- One of two brackets that carry the ends of a 16-pin control plug on top of a drawout circuit breaker. The plug enters the cell's coupler from below as the breaker is lifted.
- Datum: the top of a 6 mm packing plate, level with the plug's end face, at the middle of its width.
- Plug: an insulating block 80 mm wide, from 12 to 47 mm above the datum. Its end has two M6 threads, 26 mm up and 24 mm to either side.
- Below: two M8 studs, 27 mm out from the plug's end and 26 mm to either side, standing 15 mm above the plate.
- The plug must shift 6 mm either way along its length before it is tightened, to meet the coupler.
- Load: the push of 16 pins of 8 mm as they enter, shared by both brackets.
- 60 mm is free outward from the plug's end.
- Indoors; 300 a year.

The bracket has to join an upright face to a flat one and leave the plug adjustable lengthwise. An angle does both with one bend. It is laser-cut from 3 mm S235, bent and zinc plated, so 300 a year need no tool of their own.

The upright leg lies on the plug's end and is 47 mm high, level with the plug's top. It has two 6.6 mm holes for the M6 bolts. At 90 mm wide it covers the plug's 80 mm end.

The foot points outward, where a spanner reaches the nuts, and is also 47 mm long. Its two holes are slots, 9 mm wide and 21 mm long. They run along the plug, so an M8 stud can stand 6 mm to either side of the middle. Beyond each slot 9.5 mm of steel remains, so the nut's flange stays on the foot at either end of the adjustment.

CAD program (CadQuery, mm):

```python
"""Plug angle."""

import cadquery as cq

CLEAR = {3: 3.4, 4: 4.5, 5: 5.5, 6: 6.6, 8: 9, 10: 11, 12: 13.5, 16: 17.5}
BOX_Z = (976, 1052)
PLUG_Z = (1070, 1105)
PLUG_ANGLE_T, PLUG_ANGLE_FOOT, PLUG_ANGLE_W, PLUG_SHIM_T = 3, 47, 90, 6
PLUG_FOOT_BOLT, PLUG_SIDE_BOLT = (27, 26), (24, 1084)

foot = BOX_Z[1] + PLUG_SHIM_T
height = PLUG_Z[1] - foot

# Bent sheet; the inside radius is one thickness.
piece = (
    cq.Workplane("XZ")
    .polyline([
        (0, 0),
        (PLUG_ANGLE_FOOT, 0),
        (PLUG_ANGLE_FOOT, PLUG_ANGLE_T),
        (PLUG_ANGLE_T, PLUG_ANGLE_T),
        (PLUG_ANGLE_T, height),
        (0, height),
    ])
    .close()
    .extrude(PLUG_ANGLE_W / 2, both=True)
    .edges(cq.selectors.NearestToPointSelector((0, 0, 0)))
    .fillet(2 * PLUG_ANGLE_T)
    .edges(cq.selectors.NearestToPointSelector((PLUG_ANGLE_T, 0, PLUG_ANGLE_T)))
    .fillet(PLUG_ANGLE_T)
)

side_holes = (
    cq.Workplane("YZ")
    .pushPoints([(y, PLUG_SIDE_BOLT[1] - foot) for y in (-PLUG_SIDE_BOLT[0], PLUG_SIDE_BOLT[0])])
    .circle(CLEAR[6] / 2)
    .extrude(PLUG_ANGLE_T)
)

foot_slots = (
    cq.Workplane("XY")
    .pushPoints([(PLUG_FOOT_BOLT[0], y) for y in (-PLUG_FOOT_BOLT[1], PLUG_FOOT_BOLT[1])])
    .slot2D(2 * 6 + CLEAR[8], CLEAR[8])
    .extrude(PLUG_ANGLE_T)
)

result = piece.cut(side_holes).cut(foot_slots)
```
